- Closes the top of a gripper's housing over the sliding mechanism, and comes off for greasing. It also keeps the loose parts in while the unit is turned over at assembly.
- Datum: floor of the round recess that it lies in, 42 mm across and 1.8 deep.
- Three M3 tapped holes at radius 16.8, 120° apart, for countersunk screws with heads 5.5 across and 1.65 high.
- Three jaws, 10 wide, midway between the screws, stand up through this level. They come in to radius 17.5 and slide outward from there.
- Jaw tails pass 0.3 below the datum; fingers sweep across at 4.8 above it.
- No working load. Light dust, grease, handling.
- Needed: 500 a year.

A flat plate with three notches does this job, so it's laser cut from 304 sheet, which needs no paint and stands handling. The holes are drilled and countersunk afterwards, and the plate is tumbled and passivated.

The screw heads set the thickness: they are 1.65 mm high, so 2 mm sheet takes them flush with a little metal below. The plate then stands 0.2 mm above the recess, still 2.8 mm under the fingers.

At 41.4 mm across it drops into the recess with 0.3 mm all round. The notches are 11 mm wide and start at radius 16.8, which leaves 0.5 mm beside each jaw and 0.7 mm behind it when closed. They're kept this narrow because nothing else covers the mechanism there. The 3.6 mm holes leave the screws some room to find their threads.

The model, in CadQuery:

```python
"""Cover."""

import cadquery as cq

jaw_angles = (90, 210, 330)
front_angle = 270
pad_l = 21
cover_d = 41.4
cover_t = 2
notch_w, notch_r = 11, 16.8
screw_circle_d = 33.6
screw_seat_d = 5.6
screw_d = 3
screw_head_h = 1.65
screw_clear_d = 3.6
screw_seat_sink = screw_head_h - (screw_seat_d - screw_d) / 2

cover = (
    cq.Workplane("XY")
    .circle(cover_d / 2)
    .extrude(cover_t)
    .polarArray(notch_r, jaw_angles[0], 360, 3)
    .rect(pad_l, notch_w, centered=(False, True))
    .cutThruAll()
    .copyWorkplane(cq.Workplane("XY", origin=(0, 0, cover_t - screw_seat_sink)))
    .polarArray(screw_circle_d / 2, front_angle, 360, 3)
    .circle(screw_seat_d / 2)
    .cutBlind(screw_seat_sink)
    .polarArray(screw_circle_d / 2, front_angle, 360, 3)
    .cskHole(screw_clear_d, screw_seat_d, 90)
)

result = cover
```
